Stairs are a danger to a wheeled robot, so three small distance sensors look at the floor from under its chassis. Each needs a bracket that holds its beam 40° from upright.

Datum: the chassis underside, at the plane of the sensor's mounting face. The sensor is 24 × 16 × 9 mm, weighs 4 g, and has two M3 threads 18 mm apart in that face. Correctly aimed, these lie 12.1 mm down and 6.8 mm to one side, and 23.7 mm down and 7.0 mm to the other. The chassis has two M3 threads, 13 mm back from the plane and 8 mm to each side. A plastic floor lies 35 mm below the chassis. The aim must survive vibration and need no setting. Yearly need: 360.

The sensor weighs almost nothing; what matters is that its slope is right without setting. So the 40° is cut into the part: the two sensor holes sit on a line at that slope, and the bend itself stays a plain right angle. Laser cutting places the holes far better than a bend could set an odd angle.

The holes don't rule out a half turn, though. The sensor's threads lie on the middle of its face, so it also goes on upside down, looking up at the chassis; and the bracket can be screwed on back to front, so that the beam leans the wrong way. Either mistake can leave the robot blind to a stair. So on every finished robot, each of the three sensors must be seen to tell floor from drop before the robot is delivered.

It is 2 mm DC01, zinc plated and 28 mm wide. The foot is 20 mm long, with two 3.4 mm holes for the chassis threads. The leg is 30 mm high, which leaves 4.6 mm of sheet beyond the lower sensor hole and 5 mm of air above the plastic floor. Corners are rounded to 3 mm. One part fits all three places, since only its position on the chassis changes.

The part in FreeCAD (millimetres):

```python
"""Cliff bracket. An angle under the chassis that aims a drop sensor; built upside down."""

import math

import FreeCAD as App
import Part
from FreeCAD import Vector

CLEAR = {2: 2.4, 2.5: 2.9, 3: 3.4, 4: 4.5, 5: 5.5, 6: 6.6, 8: 9}  # ISO 273 clearance holes
CHASSIS_Z = 70
CLIFF_Z, CLIFF_LEAN = 46, 40
CLIFF = (9, 24, 16)
CLIFF_PITCH = 18
CLIFF_BRACKET, CLIFF_BRACKET_HOLES = (20, 28, 30), ((-13, -8), (-13, 8))  # foot, width and leg
LIGHT_T = 2


def bend_size(t):
    """Outer radius of a bend in sheet of that thickness."""
    return 2 * t + 1


# The sensor and the bracket in the cliff's own frame, where y points the way the beam leans
CLIFF_SENSOR = App.Placement(Vector(0, 0, 0), App.Rotation(Vector(1, 0, 0), CLIFF_LEAN - 180))  # z is the beam
CLIFF_THREADS = [Vector(-CLIFF[0] / 2, side * CLIFF_PITCH / 2, -CLIFF[2] / 2) for side in (-1, 1)]
BRACKET_PLACE = App.Placement(Vector(-CLIFF[0] / 2, -5, CHASSIS_Z - CLIFF_Z), App.Rotation(Vector(1, 0, 0), 180))

foot, width, leg = CLIFF_BRACKET
holes = [(BRACKET_PLACE.inverse() * CLIFF_SENSOR).multVec(point) for point in CLIFF_THREADS]

# Side profile of the bent sheet, drawn at one end of the width
r = bend_size(LIGHT_T)


def point(x, z):
    return Vector(x, -width / 2, z)


def bend(radius):
    """A quarter bend from the foot up to the leg."""
    middle = radius * math.sqrt(0.5)
    return Part.Arc(point(-r, r - radius), point(-r + middle, r - middle), point(-r + radius, r)).toShape()


profile = Part.Wire([
    Part.makeLine(point(-foot, 0), point(-r, 0)),
    bend(r),
    Part.makeLine(point(0, r), point(0, leg)),
    Part.makeLine(point(0, leg), point(-LIGHT_T, leg)),
    Part.makeLine(point(-LIGHT_T, leg), point(-LIGHT_T, r)),
    bend(r - LIGHT_T),
    Part.makeLine(point(-r, LIGHT_T), point(-foot, LIGHT_T)),
    Part.makeLine(point(-foot, LIGHT_T), point(-foot, 0)),
])
bracket = Part.Face(profile).extrude(Vector(0, width, 0))

# The corners of the foot and the leg are the only edges as long as the sheet is thick
corners = [e for e in bracket.Edges if abs(e.Length - LIGHT_T) < 1e-6]
bracket = bracket.makeFillet(3, corners)

bores = [Part.makeCylinder(CLEAR[3] / 2, LIGHT_T, Vector(x, y, 0)) for x, y in CLIFF_BRACKET_HOLES]
bores += [Part.makeCylinder(CLEAR[3] / 2, LIGHT_T, Vector(-LIGHT_T, p.y, p.z), Vector(1, 0, 0)) for p in holes]
bracket = bracket.cut(bores)

result = bracket
Part.show(result)
```
